A compressor's motor gets its current through a glass terminal in the top of a pressurised steel capsule. A guard round the terminal must keep its plug on and stop a pin that blows out. Heights are from the capsule's flat top, radii from the terminal's axis.

- Plug: 32 mm diameter, top at 24 mm, pushed on from above. Its 12 mm lead leaves sideways at 14 mm height.
- Lid: a steel disc, 34.6 × 1.52 mm, under a DIN 472 bore circlip 35 × 1.5 (groove 37 × 1.6). It must come off for service.
- The flat top ends 21.1 mm from the axis at the nearest point.
- Load: 26 bar behind a 9 mm glass bead, 2.6 × π/4 × 9² = 165 N, plus impact.
- The capsule is weldable steel, hot and painted.
- Quantity: 150 a year.

A ring round the plug, closed by the lid, does both jobs. I saw it from S235 tube, turn the inside and mill one slot. S235 welds readily to the capsule, and the two are painted together.

The outside is 41.28 mm, so the whole foot stands on the flat top. The 33.28 mm bore clears the plug by 0.6 mm all round. At 24.5 mm height it opens to 35 mm, and this ledge carries the lid 0.5 mm above the plug: the plug cannot work loose, and a pin gains little speed before it is stopped.

The circlip's groove starts 0.08 mm above the lid, with 3.3 mm of ring above it. The wall behind the groove is 2.1 mm thick; less the slot, about 235 mm² carries 165 N, or 0.7 MPa, which leaves a wide margin for impact.

The slot is 12.7 mm wide and open at the top, so the plug drops in with its lead attached.

CAD program (CadQuery, mm):

```python
"""Terminal fence."""

import cadquery as cq

TERMINAL_PLUG_H = 24
TERMINAL_LEAD_D = 12
TERMINAL_LEAD_Z = 14

FENCE_D = 41.275
FENCE_WALL = 4
FENCE_H = 31
FENCE_LEDGE = TERMINAL_PLUG_H + 0.5
FENCE_SLOT = TERMINAL_LEAD_D + 0.7

# DIN 472
CIRCLIP_BORE = 35
CIRCLIP_GROOVE = 37
CIRCLIP_SLOT = 1.6
CIRCLIP_Z = FENCE_LEDGE + 1.6

groove = (
    cq.Workplane("XY", origin=(0, 0, CIRCLIP_Z))
    .circle(CIRCLIP_GROOVE / 2)
    .extrude(CIRCLIP_SLOT)
)

# the plug's lead leaves here
lead_slot = (
    cq.Workplane("XZ")
    .center(0, TERMINAL_LEAD_Z + FENCE_H / 2)
    .slot2D(FENCE_H + FENCE_SLOT, FENCE_SLOT, 90)
    .extrude(FENCE_D)
)

fence = (
    cq.Workplane("XY")
    .circle(FENCE_D / 2)
    .circle(FENCE_D / 2 - FENCE_WALL)
    .extrude(FENCE_H)
    .faces(">Z")
    .workplane(origin=(0, 0, FENCE_H))
    .hole(CIRCLIP_BORE, FENCE_H - FENCE_LEDGE)
    .cut(groove)
    .faces(">Z")
    .edges()
    .chamfer(0.5)
    .cut(lead_slot)
)

result = fence
```
